A waiter robot's left hand, palm up, joins its tray to the steel bone of the forearm. Take the wrist's centre as datum. The bone is 6 mm thick and rises 16° forward; it narrows from 27 mm wide at the wrist to 14 mm at its tip, 52 mm on, with an M5 thread through its thickness 22 mm from the wrist. Two M4 tray screws stand 70 and 134 mm ahead, each in a 6 mm spacer 10 mm long with a 9 mm washer below; the 20 mm rubber buffers there, 3 mm thick when free, rest 38.5 mm above the datum, under equally wide pads of the tray, whose underside is at 49 mm. Behind the wrist, the arm's shell has a 34 mm hole and hangs on the hand. When a guest leans on the tray over this hand, the front seat takes about 520 N down and the rear one 320 N up. Guests see it closely. 200 a year.

The hand must look like a hand and still be a bracket. Laser-sintered PA12 gives both without a mould, and it is filled and painted.

The outside is a 1.2 mm skin. Inside, a spine 10.6 mm wide runs along the middle as far as the knuckles and joins a thick column at the rear tray screw. The front screw's column stands in the two middle fingers, 28 mm beyond the spine's end, and their skins carry it: 520 N × 28 mm = 14.6 N m, which on their section modulus of 630 mm³ is 23 MPa, about half of sintered PA12's 48. A tapered slot takes the bone with 0.25 mm of air on each face, and one M5 screw from the inner side holds it.

Each buffer lies in a round seat 22 mm wide. At 520 N its pressure is 520 / 280 mm² = 1.9 MPa. The rear washer holds the 320 N and also the push of its own squeezed buffer, about 350 N in rubber of 50 Shore A. Under it the pressure is 670 / 29 mm² = 23 MPa, about half of what PA12 bears, which is why solid material surrounds that bore. There are 7.5 mm of plastic between seat and washer, so the 10 mm spacer leaves the buffer 2.5 mm thick however hard the screw is tightened.

The palm is cut flat 4 mm below the tray and the fingers lie slightly lower, so only the buffers touch it. A 33.4 mm spigot carries the arm's shell.

CAD program (CadQuery, mm):

```python
"""Left hand. The origin lies on the floor under the upper arm's middle, with z up and -y forward;
the wrist's centre, the brief's datum, is at y -180, z 912. The core is the forearm's steel bone."""

import math
import cadquery as cq

SIDES = (1, -1)  # the robot's left, then its right
CLEAR = {3: 3.4, 4: 4.5, 5: 5.5, 6: 6.6, 8: 9, 10: 10.6}  # clearance holes
WRIST, FOREARM_RISE, WRIST_HOLE, WRIST_SPIGOT = (-180, 912), 16, 34, 5
TRAY_TOP = 983
TRAY_H = 22
TRAY_Z = TRAY_TOP - TRAY_H
PAD_T = 8
PAD_D = 20
BUFFER_SQUEEZED = 2.5
TRAY_SPACER, TRAY_WASHER = (6, 4.3, 10), (9, 4.3, 0.8)  # each screw is tightened on its spacer, and ends 2.8 under the tray
BUFFER_Z = TRAY_Z - PAD_T - BUFFER_SQUEEZED
PALM_Z = TRAY_Z - 4
TRAY_SCREWS = (-250, -314)  # y in the arm's frame
PALM = [(-207, 922, 27, 22), (-232, 935, 35, 21), (-258, 944, 41, 17), (-286, 947, 40, 12)]  # y, z, half width, half height
FINGERS, FINGER_R = [(-28.5, 52), (-9.5, 63), (9.5, 66), (28.5, 58)], 10  # x, length
PALM_GRIP, HAND_GRIP = TRAY_SPACER[2] - BUFFER_SQUEEZED, 17  # over the washers of the tray's screws, and under the head of the hand's
THUMB, THUMB_SPREAD, HAND_WALL = 50, 40, 1.2
CORE_T = 6
CORE_W = 27
TANG_L = 52
TANG_W = 14
HAND_SCREW = 22


def sin(degrees):
    return math.sin(math.radians(degrees))


def cos(degrees):
    return math.cos(math.radians(degrees))


def facing(origin, normal):
    """A plane that looks along a normal, with its y upward."""
    return cq.Plane(origin, cq.Vector(0, 0, 1).cross(cq.Vector(normal)), normal)


WRIST_PLANE = facing((0, *WRIST), (0, -cos(FOREARM_RISE), sin(FOREARM_RISE)))
FOREARM_PLANE = cq.Plane(WRIST_PLANE.origin, -WRIST_PLANE.zDir, (1, 0, 0))  # x runs back along the forearm


def hand_body(depth=0):
    """Palm up under the tray."""
    knuckles, finger_z = PALM[-1][0] + 12, PALM_Z - FINGER_R - 0.5
    sections = [cq.Workplane(WRIST_PLANE).workplane(offset=-depth).ellipse(27 - depth, 24 - depth).val()]
    for y, z, half_w, half_h in PALM:
        plane = facing((0, y + depth * (y == PALM[-1][0]), z), (0, -1, 0))
        sections.append(cq.Workplane(plane).ellipse(half_w - depth, half_h - depth).val())
    body = cq.Workplane(obj=cq.Solid.makeLoft(sections))

    # each digit's profile has its y along the digit; a finger's lies on the side away from the hand's middle
    digits = []
    for x, length in FINGERS:
        side = math.copysign(1, x)
        digits.append((cq.Plane((x, knuckles, finger_z), (side, 0, 0), (0, 0, -side)), length))
    thumb = facing((18, PALM[1][0] + 6, finger_z - 4), (sin(THUMB_SPREAD), -cos(THUMB_SPREAD), 0.05))
    digits.append((cq.Plane(thumb.origin, thumb.yDir, thumb.xDir), THUMB + 18))
    corner = FINGER_R - 2 - depth
    for plane, length in digits:
        digit = (
            cq.Workplane(plane)
            .moveTo(0, depth)
            .lineTo(2, depth)
            .tangentArcPoint((corner, corner))
            .lineTo(FINGER_R - depth, length - depth - corner)
            .tangentArcPoint((-corner, corner))
            .lineTo(0, length - depth)
            .close()
            .revolve(360, (0, 0), (0, 1))
        )
        body = body.union(digit)

    above = cq.Workplane("XY", origin=(0, -250, PALM_Z - depth)).box(400, 400, 100, centered=(True, True, False))
    return body.cut(above)


def make_left_hand():
    """A thin skin round a spine that takes the tray's load to the core."""
    outside, inside = hand_body(), hand_body(HAND_WALL)
    screws = [(0, y) for y in TRAY_SCREWS]

    palm = cq.Workplane("XY", origin=(0, 0, PALM_Z))
    room = (
        inside
        .cut(palm.center(0, WRIST[0]).box(CORE_T + 4.6, 2 * (WRIST[0] - PALM[-1][0]), 140))
        .cut(palm.pushPoints(screws).circle(PAD_D / 2 + 2.5).extrude(10, both=True))
        .cut(palm.pushPoints(screws).circle(7).extrude(40, both=True))
        .cut(cq.Workplane(FOREARM_PLANE).moveTo(-HAND_SCREW, 0).circle(7).extrude(-50))
    )

    boss_h = 2 * FINGER_R + 2
    boss = (
        cq.Workplane("XY", origin=(0, TRAY_SCREWS[1], PALM_Z - boss_h))
        .cylinder(boss_h, PAD_D / 2 + 3, centered=(True, True, False))
    )
    hand = outside.union(boss).cut(room)

    # the spigot carries the arm's shell at the wrist
    spigot = (
        cq.Workplane(FOREARM_PLANE)
        .polyline([
            (-HAND_WALL / 2, 0),
            (-HAND_WALL / 2, WRIST_HOLE / 2 - 0.3),
            (WRIST_SPIGOT, WRIST_HOLE / 2 - 0.3),
            (WRIST_SPIGOT + 1, WRIST_HOLE / 2 - 1.1),
            (WRIST_SPIGOT + 1, 0),
        ])
        .close()
        .revolve(360, (0, 0), (1, 0))
    )
    hand = hand.union(spigot)

    # socket for the core's tip
    half = [(WRIST_SPIGOT + 2, CORE_W / 2 + 0.3), (1, CORE_W / 2 + 0.3), (-TANG_L - 1, TANG_W / 2)]
    socket = (
        cq.Workplane(FOREARM_PLANE)
        .polyline([(x, s * y) for s in SIDES for x, y in half[::s]])
        .close()
        .extrude(CORE_T / 2 + 0.25, both=True)
    )
    hand = hand.cut(socket)

    screw = cq.Workplane(FOREARM_PLANE)
    hand = (
        hand
        .cut(screw.workplane(offset=6).moveTo(-HAND_SCREW, 0).circle(CLEAR[5] / 2).extrude(-46))
        .cut(screw.workplane(offset=-HAND_GRIP).moveTo(-HAND_SCREW, 0).circle(5).extrude(-30))
    )

    # seats of the tray's buffers
    seats = cq.Workplane("XY", origin=(0, 0, BUFFER_Z))
    return (
        hand
        .cut(seats.pushPoints(screws).circle(PAD_D / 2 + 1).extrude(20))
        .cut(seats.pushPoints(screws).circle(TRAY_SPACER[0] / 2 + 0.3).extrude(20, both=True))
        .cut(seats.workplane(offset=-PALM_GRIP).pushPoints(screws).circle(TRAY_WASHER[0] / 2 + 0.6).extrude(-30))
    )


result = make_left_hand()
```
